The ground steel sliders of a two-jaw gripper need a floor to run on, one that a lab technician can replace when it is worn. It also covers two racks that run below it.

Datum: the piece's underside z = 0, the guide's middle x = y = 0. The guide above is 35 x 94. The housing supports the piece only for y within ±33. The sliders reach y = ±46.8, and their outer ends press down with 78 N.

Each rack has a lug, 3 mm square, that goes up through the piece into a slider. One lug is at x = -6.5, its centre moving from y = 7.3 to 29.8; the other is at x = 1.5, from -7.3 to -29.8. A pinion journal, 5.8 mm across, stands at (-2.5, 0) and should touch only under uneven load.

M2.5 screws from the guide pass at (±13.5, ±13.5). The guide has M2.5 threads at (±13.5, ±33.5), and 3 mm dowels pass at (14, -6) and (-14, 22). Its top is to be at z = 2.5. Grease, indoors, 100 a year.

This is a wearing plate, so it should be cheap, flat and easy to unscrew. It is milled in one set-up from 2.5 mm 6061 sheet, taped down on its running face, then hard anodised for the steel sliders.

It takes the guide's outline, 35 x 94 mm. Beyond the housing it carries the slider's end as a cantilever: 78 x 13.8 = 1,080 N mm. Beside the countersinks about 23 mm of width remains, which gives roughly 45 MPa, well below yield even without the guide's help.

The lugs run in slots 3.2 mm wide and 28.7 mm long. The length adds the rounded ends to the travel, so a square lug never meets a curved end.

The journal's hole is 6.0 mm. Its 0.1 mm of radial room keeps the pinion free until a one-sided load pushes it over.

Screws into the guide are countersunk from below, so the plate still lies flat on the housing. The dowel holes are reamed to 3.02 mm and plugged while the plate is anodised: a 0.025 mm coat grows inward by half its thickness all round, which would close them to 2.995 mm, too tight for the dowels.

The part in build123d (millimetres):

```python
"""Keeper. The sliders' floor over the guide's whole length, and the racks' cover."""

from build123d import *

CLOSE_HOLE = 2.7
SINK_D = 5.8
DOWEL_SLIP = 3.02
LEAD_IN = 0.3
PLAY = 0.1
GUIDE_W, GUIDE_L = 35, 94
KEEPER_T = 2.5
GUIDE_SCREWS, KEEPER_SCREWS = ([(sx * 13.5, sy * y) for sx in (-1, 1) for sy in (-1, 1)] for y in (13.5, 33.5))
SLOT_Y0 = 8.5
SLOT_Y1 = 44.5
DOWELS = [(14, -6), (-14, 22)]
JAW_Y = 30
TONGUE_L = 13.5
DRIVE_X = -2.5  # the pinion's axis
DRIVE_AT = (DRIVE_X, 0)
STEADY_D = 6
RACK_LUG = 3
RACK_LUG_X = -4
RACK_LUG_Y = -1.2
LUG_SLOT_W = RACK_LUG + 2 * PLAY
OPEN, SHUT = JAW_Y + TONGUE_L - SLOT_Y1, JAW_Y - SLOT_Y0
LUG_SLOT_L, LUG_SLOT_Y = SHUT - OPEN + RACK_LUG + LUG_SLOT_W, JAW_Y + RACK_LUG_Y - (OPEN + SHUT) / 2
LUG_SLOTS = [(DRIVE_X + sy * RACK_LUG_X, sy * LUG_SLOT_Y) for sy in (-1, 1)]


def below(z, points):
    """Places for holes that go up from height z."""
    return [Location((x, y, z), (180, 0, 0)) for x, y in points]


def seat_hole(d, depth):
    """A hole with a lead-in chamfer."""
    CounterSinkHole(d / 2, d / 2 + LEAD_IN, depth, 90)


with BuildPart() as keeper:
    with BuildSketch():
        Rectangle(GUIDE_W, GUIDE_L)
        with Locations(LUG_SLOTS):
            SlotOverall(LUG_SLOT_L, LUG_SLOT_W, rotation=90, mode=Mode.SUBTRACT)
    extrude(amount=KEEPER_T)
    with Locations(GUIDE_SCREWS):
        Hole(CLOSE_HOLE / 2)
    with Locations(below(0, KEEPER_SCREWS)):
        CounterSinkHole(CLOSE_HOLE / 2, SINK_D / 2, KEEPER_T, 90)
    with Locations(below(0, DOWELS)):
        seat_hole(DOWEL_SLIP, KEEPER_T)
    with Locations(below(0, [DRIVE_AT])):
        seat_hole(STEADY_D, KEEPER_T)

result = keeper.part
```
